A palm-size quadcopter needs a roof that closes its body, traps its four folding arms and carries the camera module. Take heights from the ground and positions from the body's centre. It meets the lower shell at 16.4 on a 30.6 mm square body. At (±16.5, ±16.5) hollow posts end at 17.4, 3.3 mm across; 1.4 mm tapping screws come up through them to 21. The arm hubs round the posts are 7.8 across, end at 18.7 and must keep turning; wires rise out of them. The arms' beams are 5.2 wide, also end at 18.7 and carry motor pods; seen from above they fold anticlockwise against the body, by 118° and at the front right by 115°. The nose points to -y. There the camera's lens lies on the seam, a 5.4 mm barrel with a 7.1 mm bezel from 15.6 to 16.8 ahead of the centre. The flight board in the lower shell has its top at 14.4. Its charge socket, 4.2 wide, reaches 17.8 and faces +x at y = 5.4. A 0.9 mm aerial lead leaves by the rear seam at x = -8.4. A 16 mm square Wi-Fi board has its underside at 20.6 and screws at (6.5, 6.5) and (-6.5, -6.5). It is 0.8 thick, and its 11 mm square shield reaches 23.1, under a pad 10 mm square and 1 mm thick. The whole camera module gives off 0.9 W; the craft's controller turns it off after two minutes without the propellers' wash, at about 60 °C. Propellers of 41 mm, centred on (±27, ±27), sweep over the corners at 25 and higher. The craft weighs 28 g and gets dropped. Yearly need: 100,000.

The four pivot screws are the only fasteners I need to hold the shell down. A boss at each corner goes down through the hub and seats on the post, and the screw goes 3.6 mm into it and cuts its own thread. Three ribs beside each boss stop at 18.8, so the hub keeps 0.1 mm of float and the screw cannot clamp it.

The shell is ABS, injection moulded with walls of about 0.9 mm, and sprayed silver. From the deck at 24.5 the diagonal ridges fall outward at 9.5°, which keeps more than 2 mm under the blades. The corners end in hollow ears, with room for the wires.

Two 2.9 mm bosses hang from the roof for the Wi-Fi board. The roof's inside lies at 23.9, which leaves the pad 0.8 mm over the shield, and four stops keep the pad from creeping. ABS conducts poorly: over the pad's 1 cm² the 1.1 mm roof costs about 60 K a watt (0.0011 / (0.18 × 0.0001)), so it takes only part of the 0.9 W, and without the propellers' wash the camera depends on the controller's cut-off. Nothing is undercut but a mark 0.15 mm deep on the right side, which slips out of the mould, so there are no slides.

The part in CadQuery (millimetres):

```python
"""Top shell."""

import math
import cadquery as cq

ROTOR_PITCH = 54
PIVOT_PITCH = 33
PIVOT_R = PIVOT_PITCH / math.sqrt(2)
ARM = (ROTOR_PITCH - PIVOT_PITCH) / math.sqrt(2)
CORNERS = {"rear left": 45, "rear right": 135, "front right": 225, "front left": 315}
FOLD = {"rear left": 118, "rear right": 118, "front right": 115, "front left": 118}  # the front right pod stops clear of the lens
WALL = 0.9
DRAFT = 1
FINE_DRAFT = 0.6  # ribs, posts and bores
PLAY = 0.2
LEAD_IN = 0.3
SEAM_Z = 16.4
BAND_Z = 19.7
DECK_Z = 24.5
PANEL_Z = 25
CEILING_Z, ROOF_Z = 23.4, 23.9  # under the deck and under the panel
BODY = 15.3
SEAM_PLAN = (BODY, 7, 19.8, 3.1, 26.2, 3)
DECK_PLAN = (11.2, 6.6, 14.6, 2.45, 25.4, 2.1)
ROOM_PLAN = (BODY - WALL, 6.8, 19.3, 2.25, 21.6, 2.2)
CEILING_PLAN = (10.95, 6.6, 14.5, 1.6, 21.4, 1.45)
RIDGE_FROM, RIDGE_FALL = 14.2, 9.5  # the diagonal ridges fall from this radius, at this angle
RIM_W, RIM_H = 0.55, 0.2
PANEL, PANEL_R = 19.1, 2.6
OVAL_PITCH, OVAL_L, OVAL_W, OVAL_DEEP = 12.8, 3.3, 1.6, 0.25
FACET_FOOT, FACET_TOP = (6.7, 15.1), (4.8, 13.7)  # half length, distance from the middle
FACET_Z, FACET_SPLAY, STRIP_H = 23.9, 28, 0.25
DIMPLE_Z, DIMPLE_W, DIMPLE_H, DIMPLE_DEEP = 19.1, 1.1, 1.6, 0.15  # the V-shaped mark on the right side
COLLAR_D, COLLAR_Y = 9, 16.8
BROW_W, BROW_Z, BROW_R = 9.4, 21.7, 1.2
LENS_D = 5.4
BEZEL_D, BEZEL_T = 7.1, 1.2
EAR_R, EAR_Z, EAR_TOP = 4.9, 18.9, 22.2
SKIRT_R, SKIRT_TOP, SKIRT_FROM = 5.6, 19.3, 215
HUB_R = 3.9
TRACK_R = HUB_R + PLAY
POST_D = 3.4
POST_Z = 17.4
SHOULDER_D = 4.6
END_FLOAT = 0.1
SCREW_D = 1.4
PIVOT_SCREW_L = 10
BOARD_SCREW_L = 3
PILOT_D = 1.1
SCREW_Z = 11
BOSS_D = 2.9
WALL_END = 6  # the side wall ends this far along the folded arm
ARM_Z = 12.2
ARM_TOP = 18.7
BEAM_W = 5.2
BOARD_T = 0.8
BOARD_Z = 13.6
BOARD_TOP = BOARD_Z + BOARD_T
RIB_AT, RIB_T, RIB_IN = 6.6, 0.9, 13.1
JACK = (4.2, 8, 3.4)
CHARGE_Y = 5.4  # a plug with a grip of 5.5 passes the folded pod
WIFI_T = 0.8
WIFI_Z = 20.6
SHIELD_H = 1.7
WIFI_SCREWS = [(6.5, 6.5), (-6.5, -6.5)]
THERMAL_PAD = 10
COAX_D, COAX_X, COAX_PINCH = 0.9, -8.4, 0.08


def lean(height, angle=DRAFT):
    return height * math.tan(math.radians(angle))


def turn_z(angle):
    return cq.Location((0, 0, 0), (0, 0, 1), angle)


def pivot(corner):
    """The frame of a pivot, with x along the open arm."""
    return turn_z(CORNERS[corner]) * cq.Location((PIVOT_R, 0, 0))


PIVOTS = [pivot(corner) for corner in CORNERS]
SIDES = [turn_z(90 * k) for k in range(4)]
LEDGES = [side * cq.Location((way * RIB_AT, 0, 0)) for side in SIDES for way in (1, -1)]
RIBS = LEDGES[:-1]  # the charge socket takes the place of the last


def placed(part, places):
    """Copies of a part, one in each place."""
    return part.newObject([part.val().moved(place) for place in places])


def turned(profile, start=0, end=360):
    """A profile of (radius, height), revolved about z between two angles."""
    return (
        cq.Workplane("XZ")
        .polyline(profile)
        .close()
        .revolve(end - start, (0, 0, 0), (0, 1, 0))
        .rotate((0, 0, 0), (0, 0, 1), start)
    )


def block(xs, ys, zs, taper=0, r=0):
    """A block between two values of x, y and z, which narrows by taper from the first z to the second."""
    width, depth, height = abs(xs[1] - xs[0]), abs(ys[1] - ys[0]), zs[1] - zs[0]
    base = cq.Workplane("XY", origin=(sum(xs) / 2, sum(ys) / 2, zs[0]))
    if taper < 0 or height < 0:
        loss = 2 * lean(abs(height), taper)
        return base.rect(width, depth).workplane(offset=height).rect(width - loss, depth - loss).loft(ruled=True)
    outline = cq.Sketch().rect(width, depth)
    if r:
        outline = outline.vertices().fillet(r)
    return base.placeSketch(outline).extrude(height, taper=taper)


def across(width, middle=0):
    return middle - width / 2, middle + width / 2


def plan(sizes, z, inset=0.0, tip_r=0.9):
    """The body's outline at height z: a square whose sides flare into four diagonal arms."""
    half, flare, neck, neck_w, tip, tip_w = sizes
    half, neck_w, tip, tip_w = half - inset, neck_w - inset, tip - inset, tip_w - inset
    level = cq.Plane.XY((0, 0, z))
    edges = []
    for turn in range(0, 360, 90):
        side = level.rotated((0, 0, turn))
        diagonal = level.rotated((0, 0, turn - 45))
        start, end, following = (side.toWorldCoords(p) for p in ((-flare, -half), (flare, -half), (half, -flare)))
        arm = [diagonal.toWorldCoords(p) for p in ((neck, -neck_w), (tip, -tip_w), (tip, tip_w), (neck, neck_w))]
        edges.append(cq.Edge.makeLine(start, end))
        edges.append(cq.Edge.makeTangentArc(end, side.xDir, arm[0]))
        edges.extend(cq.Wire.makePolygon(arm).fillet(tip_r).Edges())
        edges.append(cq.Edge.makeTangentArc(following, -side.yDir, arm[-1]))
    return cq.Wire.assembleEdges(edges)


def through(*sections):
    return cq.Workplane(obj=cq.Solid.makeLoft(list(sections), True))


def above_ridges(drop):
    """All that lies above the deck and its falling ridges, lowered by drop."""
    top = DECK_Z - drop
    return turned([(0, top), (RIDGE_FROM, top), (2 * BODY, top - lean(2 * BODY - RIDGE_FROM, RIDGE_FALL)), (2 * BODY, top + 3), (0, top + 3)])


def facet_plan(half, out, z, back=9.5):
    wide = half + lean(out - back, FACET_SPLAY)
    return cq.Wire.makePolygon(
        [cq.Vector(x, y, z) for x, y in ((-half, -out), (half, -out), (wide, -back), (-wide, -back))], close=True
    )


def along_lens(d, y0, y1):
    """A cylinder on the lens axis, from y0 to y1 ahead of the middle."""
    return cq.Workplane("XZ", origin=(0, -y0, SEAM_Z)).circle(d / 2).extrude(y1 - y0)


def lens_seat():
    """The split collar enters the groove between the camera head's bezel and its holder; the play takes the glue."""
    return along_lens(LENS_D + PLAY, BODY - 2, COLLAR_Y).union(
        along_lens(BEZEL_D + PLAY, COLLAR_Y - BEZEL_T - PLAY / 2, COLLAR_Y + 1)
    )


def fold_room(corner, zs):
    """The opening in the side wall that the arm swings into; its end is the folded stop."""
    room = block((0, ARM), across(BEAM_W), zs).union(block((0, WALL_END), (0, BEAM_W), zs))
    return placed(room, [pivot(corner) * turn_z(FOLD[corner])])


def post_r(z):
    """The pivot post narrows upward with its draft."""
    return POST_D / 2 - lean(z - ARM_Z, FINE_DRAFT)


def pilot(z0, z1):
    """The hole for a tapping screw that enters at z0, with its lead-in."""
    mouth = z0 + math.copysign(LEAD_IN, z1 - z0)
    return turned([(0, z0), (SCREW_D / 2, z0), (PILOT_D / 2, mouth), (PILOT_D / 2 - lean(abs(z1 - mouth), FINE_DRAFT), z1), (0, z1)])


def boss(z0, z1):
    """From its face at z0 to its root at z1."""
    return turned([(0, z0), (BOSS_D / 2, z0), (BOSS_D / 2 + lean(abs(z1 - z0), FINE_DRAFT), z1), (0, z1)])


def charge_opening(z):
    return block((BODY - 2, BODY + 1), across(JACK[0] + 2 * PLAY, CHARGE_Y), (z, SEAM_Z + math.copysign(0.5, SEAM_Z - z)), -DRAFT)


def coax_opening():
    """The two shells pinch the aerial's jacket, which relieves its terminal."""
    return cq.Workplane("XZ", origin=(COAX_X, BODY - 0.5, SEAM_Z)).circle((COAX_D - COAX_PINCH) / 2).extrude(1.5, both=True)


def top_room():
    """The inside of the top shell."""
    knee = BAND_Z - 0.3
    facet = through(*(facet_plan(half - WALL, out - WALL, z) for (half, out), z in ((FACET_FOOT, knee + 0.1), (FACET_TOP, FACET_Z - WALL))))
    ear = turned([(0, SEAM_Z), (TRACK_R + 0.1, SEAM_Z), (TRACK_R + 0.05, EAR_Z), (EAR_R - WALL, EAR_Z),
                  (EAR_R - WALL - 0.05, EAR_TOP - RIM_H - WALL), (0, EAR_TOP - RIM_H - WALL)])
    return (
        through(plan(ROOM_PLAN, SEAM_Z), plan(ROOM_PLAN, knee, lean(knee - SEAM_Z)), plan(CEILING_PLAN, CEILING_Z))
        .cut(above_ridges(DECK_Z - CEILING_Z - 0.01))
        .union(block(across(PANEL - 2 * WALL), across(PANEL - 2 * WALL), (CEILING_Z - 1, ROOF_Z), DRAFT, PANEL_R - WALL))
        .union(placed(facet, SIDES))
        .union(placed(ear, PIVOTS))
    )


band_top = plan(SEAM_PLAN, BAND_Z, lean(BAND_Z - SEAM_Z))
deck_field = (
    cq.Workplane("XY")
    .add(plan(DECK_PLAN, FACET_Z - 3, RIM_W, 0.5))
    .toPending()
    .extrude(5)
    .intersect(above_ridges(RIM_H))
)
skirt = turned(
    [(TRACK_R, SEAM_Z), (SKIRT_R, SEAM_Z), (SKIRT_R - 0.05, SKIRT_TOP - 0.25), (SKIRT_R - 0.3, SKIRT_TOP), (TRACK_R, SKIRT_TOP)],
    SKIRT_FROM, 350,
).cut(block((0, ARM), across(BEAM_W + PLAY), (SEAM_Z, EAR_TOP)))
collar = (
    along_lens(COLLAR_D, BODY - WALL, COLLAR_Y)
    .faces("<Y").edges().chamfer(0.15)
    .cut(block(across(COLLAR_D + 2), (-COLLAR_Y - 1, 0), (SEAM_Z - COLLAR_D, SEAM_Z)))
)
brow = (
    block(across(BROW_W), (-BODY - 0.1, -BODY + 2), (SEAM_Z, BROW_Z), DRAFT)
    .faces(">Z").edges("|Y").fillet(BROW_R)
)
oval_loss = 2 * lean(OVAL_DEEP, 35)
oval = (
    cq.Workplane("XY", origin=(0, 0, PANEL_Z))
    .slot2D(OVAL_L, OVAL_W)
    .workplane(offset=-OVAL_DEEP)
    .slot2D(OVAL_L - oval_loss, OVAL_W - oval_loss)
    .loft(ruled=True)
)
panel = (
    block(across(PANEL), across(PANEL), (DECK_Z - 1, PANEL_Z), r=PANEL_R)
    .faces(">Z").edges().fillet(0.4)
    .cut(placed(oval, [turn_z(angle) * cq.Location((OVAL_PITCH / math.sqrt(2), 0, 0)) for angle in CORNERS.values()]))
)
slope = (FACET_FOOT[1] - FACET_TOP[1]) / (FACET_Z - BAND_Z)
spread = lean(1, 25)  # the dimple's flanks open outward
half_angle = math.atan(DIMPLE_W / 2 / DIMPLE_H)
tip_y, top_y = -spread / math.sin(half_angle), DIMPLE_H + spread
half_w = (top_y - tip_y) * math.tan(half_angle)
dimple = (
    cq.Workplane(cq.Plane((DIMPLE_DEEP - BODY, 0, DIMPLE_Z), (0, -1, 0), (-1, 0, slope)))
    .polyline([(0, 0), (DIMPLE_W / 2, DIMPLE_H), (-DIMPLE_W / 2, DIMPLE_H)])
    .close()
    .workplane(offset=1)
    .polyline([(0, tip_y), (half_w, top_y), (-half_w, top_y)])
    .close()
    .loft(ruled=True)
)

facet = through(facet_plan(*FACET_FOOT, BAND_Z - 0.1), facet_plan(*FACET_TOP, FACET_Z))
strip = through(*(facet_plan(FACET_TOP[0] - k, FACET_TOP[1] - k - 0.2, z) for k, z in ((0.3, FACET_Z), (0.5, FACET_Z + STRIP_H))))
rim, field = EAR_R - lean(EAR_TOP - EAR_Z), EAR_TOP - RIM_H
ear = turned([(0, EAR_Z), (EAR_R, EAR_Z), (rim, field), (rim - RIM_H, EAR_TOP), (rim - RIM_W, EAR_TOP), (rim - RIM_W - RIM_H, field), (0, field)])

shell = (
    through(plan(SEAM_PLAN, SEAM_Z), band_top, plan(DECK_PLAN, DECK_Z))
    .cut(above_ridges(0.01))
    .cut(deck_field)
    .union(panel)
    .union(placed(facet, SIDES))
    .union(placed(strip, SIDES))
    .union(placed(ear, PIVOTS))
)
for corner in CORNERS:
    shell = shell.cut(fold_room(corner, (SEAM_Z, EAR_Z)))
shell = (
    shell.union(placed(skirt, PIVOTS))
    .union(brow)
    .union(collar)
    .cut(top_room())
    .cut(lens_seat())
    .cut(charge_opening(BOARD_TOP + JACK[2] + PLAY))
    .cut(coax_opening())
    .cut(dimple)
)

# Bosses that enter the hubs and seat on the pivot posts, and two for the Wi-Fi board
end_r, shoulder_z, root_z = post_r(POST_Z), ARM_TOP + END_FLOAT, EAR_TOP - 0.4
pivot_boss = turned([(0, POST_Z), (end_r - LEAD_IN, POST_Z), (end_r, POST_Z + LEAD_IN), (end_r + lean(root_z - POST_Z, FINE_DRAFT), root_z), (0, root_z)])
shell = shell.union(placed(pivot_boss, PIVOTS))
lift_rib = block((0, SHOULDER_D / 2), across(RIB_T), (shoulder_z, root_z), -FINE_DRAFT)
for turn in (-90, 0, 90):  # ribs that take the arm's lift
    shell = shell.union(placed(lift_rib, [place * turn_z(turn) for place in PIVOTS]))
shell = shell.cut(placed(pilot(POST_Z, SCREW_Z + PIVOT_SCREW_L + 0.6), PIVOTS))

wifi_places = [cq.Location((x, y, 0)) for x, y in WIFI_SCREWS]
shell = (
    shell.union(placed(boss(WIFI_Z + WIFI_T, ROOF_Z), wifi_places))
    .cut(placed(pilot(WIFI_Z + WIFI_T, WIFI_Z + BOARD_SCREW_L + 0.55), wifi_places))
)

# stops round the thermal pad
stop = block(across(THERMAL_PAD / 2), across(RIB_T, (THERMAL_PAD + RIB_T) / 2 + PLAY), (ROOF_Z, WIFI_Z + WIFI_T + SHIELD_H + PLAY), DRAFT)
shell = shell.union(placed(stop, SIDES))

# Ribs that enter the lower shell and back the board against its plugs
rib = block(across(RIB_T), (RIB_IN, BODY - WALL - PLAY), (BOARD_TOP + PLAY, BAND_Z + 1), -FINE_DRAFT)
rib_root = block(across(RIB_T), (BODY - WALL - 0.5, BODY - 0.5), (SEAM_Z, BAND_Z), -FINE_DRAFT)
shell = shell.union(placed(rib, RIBS)).union(placed(rib_root, RIBS))

result = shell
```
